Two motor controllers sit inside a drone's wing and must give off their heat below it. Design the plate that carries them and closes their window in the flat underside.

From the window's centre, x is across the flight and y along it. Four M3 screws hold the controllers' flat bases, at x ±20, y ±14.5, with heads 5.7 mm across on the outside. Four 2.2 mm tapping screws, heads 4.2 mm, fix the plate at ±34.5 both ways. The window is 66 mm square; a ring behind the skin supports an outline of up to 78 mm square. A foam seal 1.2 mm thick lies on the ring, inside the window's edge, and the plate squeezes it to 0.8 mm; 60 mm square stays free for the controllers.

Allow 20 W from each controller in hover, which lasts about a minute; in cruise they idle in a 75 km/h airflow. Rain and wet grass reach the plate. It comes off for service. 240 a year, two for each aircraft.

Heat comes in short bursts, so mass counts as much as surface. A plate 78 mm square with a 2 mm base and fins weighs 61 g and stores 55 J/K. One minute at 40 W is 2,400 J, so it warms by at most 44 K even if no air moves. In cruise, 0.024 m² of surface clears the heat again.

The same profile runs the full length, so I extrude it in 6063-T6 and saw it off. The fins lie along the flight. There are fourteen, 1.2 mm thick and 8 mm high.

Their spacing is uneven on purpose. Most stand 4.4 mm from centre to centre, but gaps of 8.0 mm at x ±20 and 7.6 mm at x ±34.5 leave room for the screw heads. No fin has to be milled away, and drilling eight holes in a jig finishes the shape.

The plate is anodised against the wet, with the face under the controllers masked, so that heat crosses bare metal.

The part in build123d (millimetres):

```python
"""Cooling plate. An extrusion with its fins along the flight; z runs along them, and y points up into the wing from the face under the controllers."""

from build123d import *

SIDES = (1, -1)  # left, right
COOLER = 78
COOLER_PITCH = 69
ESC_Y = 14.5
ESC_SCREW_X = 20
COOLER_BASE, COOLER_FIN, COOLER_FIN_XS = 2, (1.2, 8), (2.2, 6.6, 11, 15.4, 24.6, 29.6, 38.4)
CUT = Mode.SUBTRACT


def rounds(places, d, z0, z1, mode=Mode.ADD, on=Plane.XY):
    """Bosses or holes of one diameter, from z0 to z1."""
    with BuildSketch(on.offset(min(z0, z1))) as circles:
        with Locations(*places):
            Circle(d / 2)
    extrude(circles.sketch, abs(z1 - z0), dir=on.z_dir, mode=mode)


def window(x0, x1, y0, y1, r=0, mode=CUT):
    """A rectangle in the sketch that is open."""
    with Locations(((x0 + x1) / 2, (y0 + y1) / 2)):
        RectangleRounded(abs(x1 - x0), abs(y1 - y0), r, mode=mode) if r else Rectangle(abs(x1 - x0), abs(y1 - y0), mode=mode)


def corners(x, y, about=(0, 0)):
    return [(about[0] + a * x, about[1] + b * y) for b in (-1, 1) for a in SIDES]


ALONG_Y = Plane((0, 0, 0), x_dir=(1, 0, 0), z_dir=(0, -1, 0))  # sketches in (x, z); its depth runs down, toward the fins
COOLER_SCREWS = corners(COOLER_PITCH / 2, COOLER_PITCH / 2)
ESC_SCREWS = corners(ESC_SCREW_X, ESC_Y)

thick, high = COOLER_FIN
with BuildPart() as part:
    with BuildSketch():
        window(-COOLER / 2, COOLER / 2, -COOLER_BASE, 0, mode=Mode.ADD)
        for x in (side * x for x in COOLER_FIN_XS for side in SIDES):
            window(x - thick / 2, x + thick / 2, -COOLER_BASE - high, 0, mode=Mode.ADD)
    extrude(amount=COOLER / 2, both=True)
    rounds(COOLER_SCREWS, 2.5, 0, COOLER_BASE, CUT, ALONG_Y)
    rounds(ESC_SCREWS, 3.4, 0, COOLER_BASE, CUT, ALONG_Y)

result = part.part
```
